A tension spring drives the bucket's two lock pins home. Its fixed end needs a holding point on the inner face of one of the adapter's side plates.

The spring is wound from 3.5 mm wire and ends in hooks. Its hook must be held 31 mm from the plate's face, 166 mm above the lock pin's axis and 8 mm behind it. It pulls straight away from the plate with an estimated 250 N when cocked and 160 N when locked, and swings about 3.4° as the latch moves. The place is exposed to mud and to the hose when the loader is washed. One per loader: 200 a year.

The load is small, so welding and wear settle the shape. A flat lug of 6.35 mm S355, laser-cut, stands on edge on the plate and is pulled in its own plane.

Its foot is 30 mm wide, enough for a short weld on both sides. It tapers to a 9 mm radius round the eye, and reaches 40 mm in all.

The eye is 7 mm, twice the wire, so the hook goes in easily and can swing. It is also just over one plate thickness, which the laser cuts cleanly. That leaves 5.5 mm of steel round it. The stress there is 250 / (2 × 5.5 × 6.35), under 4 MPa, so the rest is reserve for wear by the hook.

The part in FreeCAD (millimetres):

```python
"""Spring anchor."""

import math
import FreeCAD as App
import Part
from FreeCAD import Vector

LIGHT = 6.35
HOOK_EYE = 9
ANCHOR_L = 40

eye = Vector(HOOK_EYE - ANCHOR_L, 0, -LIGHT / 2)

# where the straight flanks from the corners at (0, +-15) touch the 9 mm radius round the eye
angle = math.atan2(15, -eye.x) + math.acos(HOOK_EYE / math.hypot(eye.x, 15))
tx = eye.x + HOOK_EYE * math.cos(angle)
ty = HOOK_EYE * math.sin(angle)

flanks = Part.makePolygon([
    Vector(tx, -ty, eye.z),
    Vector(0, -15, eye.z),
    Vector(0, 15, eye.z),
    Vector(tx, ty, eye.z),
])
nose = Part.Arc(
    Vector(tx, ty, eye.z),
    Vector(-ANCHOR_L, 0, eye.z),
    Vector(tx, -ty, eye.z),
).toShape()

plate = Part.Face(Part.Wire(flanks.Edges + [nose])).extrude(Vector(0, 0, LIGHT))
result = plate.cut(Part.makeCylinder(7 / 2, LIGHT, eye))

Part.show(result)
```
